Background: a spray nozzle tilts on a pivot below a robot's head, and this part is the strut between them. Distances run along its axis from the head's floor; the axis leans 20° from the vertical.

- At the top, two cheeks 60.3 mm apart hold it by cross bolts at 44 and 102 mm. Each bolt runs in a spacer tube of 19.8 mm outside diameter that crosses the strut.
- The nozzle's pivot lies at 383 mm. On the strut's side the nozzle stays within 50 mm of it. Two plates, 60 mm apart, reach back from the pivot by 118 mm and join the strut.
- A rubber gaiter made for a 60 mm round tube covers the middle.
- Bending at the cheeks: 0.28 kN m, in the plane in which the nozzle tilts.
- Rebound and wet concrete. Ten a year.

Gaiter, cheeks and plates all ask for 60 mm outside, and a round shape sheds rebound. So this is a length of 60 x 4 mm tube in S355, sawn square and drilled in a jig.

It starts 18 mm below the floor. Since it leans 20°, the high edge of its square end comes 30 × sin 20° = 10 mm nearer, and about 7 mm stays free. It ends at 325 mm, 58 mm short of the pivot and outside the nozzle's sweep. The length is 307 mm, and the pivot plates overlap it by 60 mm.

Two 20 mm cross holes, 58 mm apart, take the spacers, which are welded in. They lie on the neutral axis of the main bending, so they cost little strength: 280 000 / 9240 mm³ = 30 MPa. The spacers also close the holes, and carry the bolts' preload past the tube's wall.

The model, in build123d:

```python
"""Boom: the strut, drawn upside down. z = 0 is the head's floor, and z runs down the strut's axis toward the nozzle."""

from functools import cache
from build123d import *

BOOM_L = 383
BOOM_D = 60
BOOM_WALL = 4
BOOM_ENDS = (18, 58)
BOOM_BOLTS = (44, 102)
BOOM_SPACER = (20, 12.5)
DOWN = (Align.CENTER, Align.CENTER, Align.MAX)


def holes(diameter, points, plane=Plane.XY, depth=None):
    """Holes square to the plane: through all, or so deep below it."""
    with Locations(*(plane.location * Pos(*p) for p in points)):
        Cylinder(diameter / 2, depth or 2000, align=DOWN if depth else Align.CENTER, mode=Mode.SUBTRACT)


def tube_section(diameter, wall):
    with BuildSketch() as section:
        Circle(diameter / 2)
        Circle(diameter / 2 - wall, mode=Mode.SUBTRACT)
    return section.sketch


SIDEWAYS = Plane.XZ


@cache
def make_boom():
    with BuildPart() as boom:
        extrude(Plane.XY.offset(BOOM_ENDS[0]) * tube_section(BOOM_D, BOOM_WALL), BOOM_L - sum(BOOM_ENDS))
        holes(BOOM_SPACER[0], [(0, z) for z in BOOM_BOLTS], SIDEWAYS)
    return boom.part


result = make_boom()
```
